In a robot arm's elbow, a wire bundle about 5.5 mm across passes through the middle of the drive. The drive's hollow input shaft spins round it at up to 250 rpm. This part shields the wires, turns with the forearm, and drives an encoder and a slip ring at the far end.

Distances are from its forearm end:

- 0 to 8 mm: fixed in a 12.8 mm bore in the forearm's hub.
- 115 to 121.5 mm: runs in a plastic bush, bore 12.73 mm, inside the spinning shaft.
- 123.5 to 132.5 mm: carries an encoder's rotor, bore 12.74 mm, held by a set screw.
- From 133 mm: carries a slip ring's rotor, also 12.74 mm, whose bore ends at 143.5 mm.
- The spinning shaft's own bore is 14.29 mm.
- The forearm end takes a push-in grommet for an 11 mm hole.

Only the friction and slight weight of these two load it. Yearly need: 40.

The bores fix the outside at 12.7 mm, a stock size, so this can be a piece of drawn tube sawn to length. Not any piece will do: the bush leaves only 0.03 mm of play, and common drawn tube may be 0.1 mm over or under. The order must ask for an outside of 12.67 to 12.70 mm, ground if need be. I choose 304 stainless steel: it doesn't rust where a bush runs on it, and it takes the points of set screws better than aluminium with so thin a wall.

The wall is 0.9 mm. That leaves 10.9 mm inside, which suits the grommet and gives the 5.5 mm bundle easy passage. Between tube and spinning shaft there remain 0.8 mm all round, kept by the bush.

The length is 143 mm, which stops 0.5 mm short of the end of the slip ring's bore, so the ring seats on its own terms. The tube is bonded into the hub, which needs no holes or threads in it. Its ends are deburred so that no rough edge cuts the wires.

The model, in OpenSCAD:

```openscad
// Elbow cable tube. Its forearm end lies at z = 35, its slip ring end at z = -108.

$fn = 96;
eps = 0.01;

GEAR_OUT = 25;
HEAD_HEIGHT = 40;  // angle gearhead
ELBOW_FLOOR = -48.5;
HUB_FLOOR = 10;
CABLE_TUBE = 12.7;
CABLE_TUBE_WALL = 0.9;
FLAT_RING_SEAT = 20;

cable_tube_z0 = ELBOW_FLOOR - HEAD_HEIGHT - (FLAT_RING_SEAT - 0.5);
cable_tube_z1 = GEAR_OUT + HUB_FLOOR;

module puck(d, z0, z1) {
    translate([0, 0, z0])
        cylinder(d = d, h = z1 - z0);
}

module pipe(od, wall, z0, z1) {
    difference() {
        puck(od, z0, z1);
        puck(od - 2 * wall, z0 - eps, z1 + eps);
    }
}

pipe(CABLE_TUBE, CABLE_TUBE_WALL, cable_tube_z0, cable_tube_z1);
```
